Please design the outer tube of a spring balancer that hangs beside a robot's arm. A rod draws a piston down the tube and compresses coil springs against the bottom.

The outer spring is 198 mm in diameter. Head, bottom and piston guide will be made to your bore. Measured from the tube's top end, the head's spigot takes 28 mm, then come 4 mm of free space, 34 mm of piston with its screw, and the springs at their longest, 558 mm, where they still push with 9 kN. The bottom's spigot takes the last 10 mm.

The load pulls bottom and head apart with up to 18.2 kN, at every stroke. The bottom is never removed. The head goes on last, against the springs, and must stay removable. The arm passes 140 mm from the tube's centre line. The outside meets oil mist and washing. Quantity: 300 a year.

A stock pipe does this without boring. I take 215.9 × 6.35 mm in S355, sawn to 28 + 4 + 34 + 558 + 10 = 634 mm. Its bore of 203.2 leaves 2.6 mm round the outer spring, and its outside stays 32 mm from the arm.

The pull is small for the section: 18.2 kN over 4,180 mm² is 4.4 MPa. The wall is really there for the joints. S355 welds well, so the bottom is butt-welded to the square-cut lower end.

At the top, six reamed holes take 12 mm pins, 16 mm from the edge. Each pin carries 3 kN, which presses on the wall with 40 MPa and leaves 10 mm of steel above the hole. The holes are reamed with the tube's own head in place, so all six pins share the load; the two then stay a pair. The pins are 30 mm long and end flush in blind holes in the head, where a plain pin can't be drawn, so each has an M6 thread in its outer end to pull it by, packed with grease against the washing, and a flat along its side for the air. The thread runs past the joint between tube and head and leaves 85 mm² of pin there, which the load shears with 36 MPa.

A press fit of 0.03 mm would grip each pin with about 200 MPa over 1,130 mm². At a friction of 0.1 that takes 23 kN to draw, twice what an M6 screw of class 8.8 bears. The holes are therefore reamed to 12 H7, the usual fit for such pins, and I ask the head's designer to draw the same.

The springs push the head off with 9 kN even at their longest, so it must be held in a press before any pin comes out, and then eased off until the springs are slack. A warning painted beside the pins says so. Paint follows welding.

The model, in CadQuery:

```python
"""Balancer can.

It stands on its lower end at z = 0; its top end is at z = 634.
CAN_TOP and CAN_END are heights from the eye in the head, by which the balancer hangs.
"""

import cadquery as cq

CAN_D, CAN_WALL, CAN_TOP, CAN_L = 215.9, 6.35, -86, 634  # tube 8 1/2 x 1/4 inch
CAN_BORE, CAN_END = CAN_D - 2 * CAN_WALL, CAN_TOP - CAN_L
# The springs push the head off with 9 kN or more: it is held in a press before any pin is drawn
HEAD_PIN = 12, 30  # tapped M6 to draw it by; can and head are reamed together before the springs go in, and stay a marked pair
HEAD_PINS = [30 + 60 * k for k in range(6)]  # angles about Z

result = cq.Workplane("XY").circle(CAN_D / 2).circle(CAN_BORE / 2).extrude(CAN_L)

# H7, so that the pins can be drawn
pin_hole = (
    cq.Workplane("YZ", origin=(CAN_D / 2, 0, CAN_TOP - 16 - CAN_END))
    .circle(HEAD_PIN[0] / 2)
    .extrude(-12)
)
for angle in HEAD_PINS:
    result = result.cut(pin_hole.rotate((0, 0, 0), (0, 0, 1), angle))
```
